- Fixed half of a robot arm's shoulder. Datum: the shoulder axis at the arm's middle plane; x to the rear, y to the right along the axis, z up, in mm.
- Deck: top at z = -14, M3 holes at (21, ±30) and (39, ±30). Between y = ±34 it ends at x = 3.
- Standard servo, output to the left on the axis: body 40.6 x 20, reaching 27 behind its lugs, its middle at x = 10. Lugs bear at y = -8.5; screws 48 x 10 apart. Its lead leaves at the front end.
- The arm's fork turns round the servo, inner faces at y = ±26. A 4 mm shoulder screw with M3 thread carries its right cheek.
- The right cheek's boss ends at y = 40; both need 1 mm of float.
- Rotary damper on the axis: ears at y = 47, M3, 40 apart. Its hub, 15 across corners, enters from the right.
- Torque: 1.08 N m. One a year.

Servo, bearing screw and damper must share one axis, so one PETG print holds all three. It is printed on its foot, solid round the screws.

The servo drops from above into an open cradle with 0.2 mm of play in length. A slot at the front end lets its lead go in with it. The cradle's back wall ends at y = 25, which leaves the fork its 1 mm, and holds a brass insert on the axis for the shoulder screw.

The damper stands on a 6 mm wall between y = 41 and 47, just clear of the moving boss. A hexagonal window, 17 mm across flats, lets the hub and the bearing parts pass in assembly. A 4 mm web ties this wall to the cradle.

The foot is 3.2 mm thick and takes all four deck screws behind the deck's edge. Tipping about that edge, 1.08 N m pulls the rear pair with about 12 N each, so ordinary M3 screws are ample.

The part in build123d (millimetres):

```python
"""Shoulder bracket. Foot, servo cradle and, beyond the fork's right cheek, the damper's stand; bearing and hub go in through its window."""

from build123d import *

M3_CLEAR = 3.4
INSERT_D = 4
INSERT_HOLE_DEPTH = 7.5
PILOT_29 = 2.5
PILOT_DEPTH = 9
LEAD_IN = 0.5
EDGE_BREAK = 0.3
BASE_Z, BASE_T, DECK_T = 10, 5, 4
POST_LENGTH = 60
BASE_TOP = BASE_Z + BASE_T
POWER_Z = BASE_TOP + POST_LENGTH
POWER_TOP = POWER_Z + DECK_T
ARM_DECK_Z = POWER_TOP + POST_LENGTH
ARM_DECK_TOP = ARM_DECK_Z + DECK_T


def pairs(*spots):
    """Each spot on the left and on the right."""
    return [(x, side * y) for x, y in spots for side in (-1, 1)]


def corners(x, y, length, width):
    """Four spots on a rectangle about x, y."""
    return [(x + i * length / 2, y + j * width / 2) for i in (-1, 1) for j in (-1, 1)]


SHOULDER_Z = 157
ARM_HALF = 12
FORK_INSIDE = 26
ARM_FLOOR = 2
SERVO_LENGTH = 40.6
SERVO_CENTRE = 10
LUG_PITCH = 48
LUG_ROWS = 10
HORN_FACE = 17.5
SEAT_PLAY = 0.2
SEAT_Y = HORN_FACE - FORK_INSIDE
FORK_FLOAT = 1  # the horn locates a fork along its axis; the other cheek is free by this much each way
CRADLE_LENGTH, CRADLE_INSIDE, CRADLE_BACK = 57, 19, FORK_INSIDE - FORK_FLOAT
CRADLE_FRONT, CRADLE_REAR = SERVO_CENTRE - CRADLE_LENGTH / 2, SERVO_CENTRE + CRADLE_LENGTH / 2
LEAD_WAY = ((-17, 0), (8, CRADLE_INSIDE), (ARM_DECK_TOP - SHOULDER_Z, ARM_HALF))
LUG_HOLES = corners(SERVO_CENTRE, 0, LUG_PITCH, LUG_ROWS)
FOOT_FROM, FOOT_TO, FOOT_HALF, FOOT_T, FOOT_CORNER = 15, 44, 35, 3.2, 4
FOOT_HOLES = pairs((21, 30), (39, 30))
DAMPER_PITCH = 40
DAMPER_SOCKET = (35, 40)
STAND_T, STAND_EAR, STAND_WINDOW, STAND_WEB = 6, 5, 17, 4  # the shoulder bracket's wall that carries the damper
STAND_FACE = DAMPER_SOCKET[1] + FORK_FLOAT + STAND_T
REST_BOLTS = FOOT_HOLES[1::2]
AFT = (1, 0, 0)
RIGHT = (0, 1, 0)
DAMPER_SEAT = Location(Plane((0, STAND_FACE, 0), x_dir=AFT, z_dir=RIGHT))


def ears(x, y, pitch):
    return [(x + side * pitch / 2, y) for side in (-1, 1)]


DAMPER_HOLES = ears(0, 0, DAMPER_PITCH)
CUT = Mode.SUBTRACT


def block(x, y, z, mode=Mode.ADD):
    """A block between three pairs of limits."""
    with Locations((sum(x) / 2, sum(y) / 2, sum(z) / 2)):
        Box(abs(x[1] - x[0]), abs(y[1] - y[0]), abs(z[1] - z[0]), mode=mode)


def cross_rounds(d, y, spots=((0, 0),), mode=Mode.ADD):
    """Round bosses or holes along y, at spots in x and z."""
    with Locations(*[(x, sum(y) / 2, z) for x, z in spots]):
        Cylinder(d / 2, abs(y[1] - y[0]), rotation=(90, 0, 0), mode=mode)


def span(length, middle=0):
    return middle - length / 2, middle + length / 2


def lathe_profile(*points):
    """Half a section in radius and height."""
    with BuildSketch(Plane.XZ) as sketch:
        Polygon(*points, align=None)
    return sketch.sketch


def insert_holes(*mouths):
    """Holes with a lead-in for heat-set inserts, cut deeper than the damper's wall and so right through it; each mouth's z points out of the piece."""
    r = INSERT_D / 2
    profile = lathe_profile((0, 0), (0, -INSERT_HOLE_DEPTH), (r, -INSERT_HOLE_DEPTH), (r, -EDGE_BREAK), (r + EDGE_BREAK, 0))
    hole = revolve(profile, mode=Mode.PRIVATE)
    with Locations(*mouths):
        add(hole, mode=CUT)


def screw_holes(spots, d=M3_CLEAR):
    with Locations(*spots):
        Circle(d / 2, mode=CUT)


def add_cradle(x, bottom):
    """Seat of a standard servo whose shaft lies on y at x, with the hole for the idler pivot's insert behind it."""
    block((x + CRADLE_FRONT, x + CRADLE_REAR), (SEAT_Y, CRADLE_BACK), (bottom, ARM_HALF))
    length, insert = SERVO_LENGTH + SEAT_PLAY, INSERT_D / 2
    with BuildSketch(Plane.XY.offset(ARM_HALF)) as pocket:
        with Locations((x + SERVO_CENTRE, SEAT_Y)):
            Rectangle(length, CRADLE_INSIDE - SEAT_Y, align=(Align.CENTER, Align.MIN))
            Trapezoid(length + 2 * LEAD_IN, LEAD_IN, 45, align=(Align.CENTER, Align.MIN))
    extrude(pocket.sketch, ARM_FLOOR - 2 * ARM_HALF, mode=CUT)
    block([x + u for u in LEAD_WAY[0]], *LEAD_WAY[1:], CUT)
    cross_rounds(PILOT_29, (SEAT_Y, SEAT_Y + PILOT_DEPTH), [(x + u, v) for u, v in LUG_HOLES], CUT)
    with BuildSketch() as hole:
        Polygon((x, CRADLE_INSIDE), (x + insert, CRADLE_INSIDE), (x + insert, CRADLE_BACK - EDGE_BREAK), (x + insert + EDGE_BREAK, CRADLE_BACK), (x, CRADLE_BACK), align=None)
    revolve(hole.sketch, Axis((x, 0, 0), RIGHT), mode=CUT)


bottom, ear = ARM_DECK_TOP - SHOULDER_Z, DAMPER_PITCH / 2 + STAND_EAR
with BuildPart() as bracket:
    with BuildSketch(Plane.XY.offset(bottom)) as foot:
        with Locations((FOOT_FROM, -FOOT_HALF)):
            Rectangle(FOOT_TO - FOOT_FROM, FOOT_HALF + STAND_FACE, align=Align.MIN)
        fillet(foot.vertices().group_by(Axis.Y)[0], FOOT_CORNER)
        screw_holes(FOOT_HOLES)
    extrude(amount=FOOT_T)
    add_cradle(0, bottom)
    with BuildSketch(Plane.XZ.offset(-STAND_FACE)):
        Polygon((-ear, bottom), (FOOT_TO, bottom), (FOOT_TO, bottom + FOOT_T), (ear, STAND_EAR), (STAND_WINDOW / 2, ARM_HALF), (-STAND_WINDOW / 2, ARM_HALF),
                (-ear, STAND_EAR), align=None)
        RegularPolygon(STAND_WINDOW / 2, 6, major_radius=False, mode=CUT)
    extrude(amount=STAND_T)
    block(span(STAND_WEB, sum(x for x, _ in REST_BOLTS) / 2), (CRADLE_BACK, STAND_FACE - STAND_T), (bottom, -STAND_WEB))
    insert_holes(*[DAMPER_SEAT * Pos(*at) for at in DAMPER_HOLES])

result = bracket.part
```
